The remote control of our microscope has two equal knobs on one vertical line, one on top of an arm and one hanging beneath it. They steer the stage in x and y. One design serves both, 400 a year.

Datum: the arm's face, z along the knob's axis. An encoder stands on the face: 22 mm across up to z 1.5, then 12 mm up to z 11. Its 6 mm shaft ends at z 21 and has a flat from z 12 on, 1.5 mm from the axis.

Under the hanging knob lies the keypad deck, at z 49 as far as 8 mm behind the axis; from there it rises toward the arm at 20°. Stay within 50 mm in diameter.

Operators turn the knobs for hours without looking, with up to 0.05 N m. A knob must push on by hand and need no screw.

Long use by feel asks for a tall, light knob, and 400 a year of one shape repay a simple mould. I choose black ABS, coloured through, so wear doesn't show.

The knob is a cup, 38.5 mm wide at the arm and 29.5 mm at its end. This taper gives the fingers both a coarse and a fine grip and lets the part leave the mould. Wall and roof are about 2.5 mm.

The length is set by the hanging knob. It ends at z 46.5, which leaves about 1 mm where the deck rises beneath its edge.

Inside, a hub comes down from the roof to z 15, clear of the encoder's neck. It grips the last 6 mm of the shaft with a D-shaped hole of 5.93 mm, slightly tight on 6. Relieved corners let it spread as it is pushed on. The hub's wall is 1.2 mm at its mouth, and behind the grip the hole tapers for the core. A wall of 1.4 mm with a draft of 0.7° outside and in the hole would thicken to 2.0 mm at the roof. That is 80% of the roof's 2.5 mm, where about 60% is the limit, so a sink mark would show on the knob's end. Both drafts are therefore only 0.25°, which asks for polished cores; the hub meets the roof with 1.4 mm, or 57%.

The model, in build123d:

```python
"""Remote stage knob."""

from build123d import *

SIDES = (-1, 1)
HERE = Location()
CUT = Mode.SUBTRACT


def lift(z):
    return Pos(0, 0, z)


RIB, RIB_DRAFT, ROOT_FILLET = 1.2, 0.25, 0.8  # the hub meets the roof with 1.4, so that it doesn't sink; polished cores
KNOB_FLAT = 1.5
REMOTE_KNOB_LENGTH = 46.5  # of the two stage knobs; the lower one clears the deck by 1


def outline(*corners):
    """A polygon through (u, v); a third number rounds that corner."""
    with BuildSketch() as sketch:
        with BuildLine():
            Polyline(*[corner[:2] for corner in corners], close=True)
        make_face()
        for corner in corners:
            if len(corner) == 3:
                fillet(sketch.vertices().sort_by_distance((*corner[:2], 0))[0], corner[2])
    return sketch.sketch


def rect(u0, u1, v0, v1, radius=0):
    with BuildSketch() as sketch:
        with Locations(((u0 + u1) / 2, (v0 + v1) / 2)):
            Rectangle(abs(u1 - u0), abs(v1 - v0))
        if radius:
            fillet(sketch.vertices(), radius)
    return sketch.sketch


def discs(d, spots=((0, 0),)):
    with BuildSketch() as sketch:
        with Locations(*spots):
            Circle(d / 2)
    return sketch.sketch


def along_z(sketch, z0, z1, mode=Mode.ADD, at=HERE):
    """Extrudes a sketch in (x, y)."""
    extrude(at * lift(min(z0, z1)) * sketch, abs(z1 - z0), dir=Plane(at).z_dir, mode=mode)


def turned(*profile, mode=Mode.ADD, at=HERE):
    """Revolves a profile of (diameter, z) about z."""
    section = outline(*[(corner[0] / 2, *corner[1:]) for corner in profile])
    revolve(at * Plane.XZ.location * section, Axis(at.position, Plane(at).z_dir), mode=mode)


def knob_hub(mouth, roof, grip=6):
    """The hub under a knob's roof; its D-hole, relieved in the corners, is pressed on a shaft of 6 and narrows behind the seat."""
    seat = discs(5.93) - rect(KNOB_FLAT, 4, -4, 4)
    extrude(lift(mouth) * offset(seat, RIB, mode=Mode.PRIVATE), roof - mouth, taper=-RIB_DRAFT)
    with BuildSketch() as core:
        add(seat)
        fillet(core.vertices().group_by(Axis.X)[-1], 1.5)
    along_z(seat + discs(2, [(0.7, side * 2.1) for side in SIDES]), mouth, mouth + grip, CUT)
    extrude(lift(mouth + grip) * core.sketch, roof - mouth - grip, taper=RIB_DRAFT, mode=CUT)
    fillet(edges().filter_by_position(Axis.Z, roof - 0.1, roof + 0.1).filter_by(lambda edge: edge.distance_to((0, 0, roof)) < 6), ROOT_FILLET)


roof = REMOTE_KNOB_LENGTH - 2.5
with BuildPart() as knob:
    turned((33.5, 0.5), (38.5, 0.5), (37.5, 20, 100), (29.5, REMOTE_KNOB_LENGTH, 4), (0, REMOTE_KNOB_LENGTH), (0, roof), (25, roof, 1.5), (32.5, 20, 98))
    knob_hub(15, roof)

result = knob.part
```
